The lid of a bin shed is 0.5 mm painted steel, too thin to hold a handle by itself, and this part backs it from underneath. The handle has two round feet, 8 mm across and 96 mm apart, each tapped M4 from below, on a line 60 mm behind the lid's front edge. A lip under that edge reaches back 8 mm. Users pull with 18 N, and a jerk against the open lid's stop can reach 90 N, away from the skin. Condensation forms under the lid. One per shed makes 3,000 a year.

Two screw heads alone would drag on small rings of thin sheet. A plate of 120 x 50 mm turns the pull into pressure over an area with a 340 mm edge, and joins both feet so that they share an uneven pull.

It is 1.5 mm 304 stainless, laser cut, with 2 mm corners so that it does not dig into the skin. Two 4.5 mm holes, 96 mm apart, pass the M4 screws. Centred on the feet, the plate starts 35 mm behind the lid's edge, well clear of the lip.

If the skin bears evenly on it, a 90 N jerk bends the plate by 810 Nmm at its middle, or 43 MPa.

The skin remains the weak side. Around the plate's edge a jerk that hard may pass its yield point locally, so it needs a trial.

CAD program (CadQuery, mm):

```python
"""Handle plate."""

import cadquery as cq

CLEAR = {4: 4.5, 5: 5.5, 6: 6.6, 10: 10.5}
CORNER_R = 2
PLATE_T = 1.5
HANDLE_SPAN = 96
HANDLE_PLATE = (120, 50)
SIDES = (-1, 1)
size = HANDLE_PLATE
t = PLATE_T
m = 4
holes = [s * HANDLE_SPAN / 2 for s in SIDES]

plate = (
    cq.Workplane("XY")
    .rect(*size)
    .extrude(t)
    .edges("|Z")
    .fillet(CORNER_R)
    .faces(">Z")
    .workplane(origin=(0, 0, t))
    .pushPoints([(x, 0) for x in holes])
    .hole(CLEAR[m])
)

result = plate
```
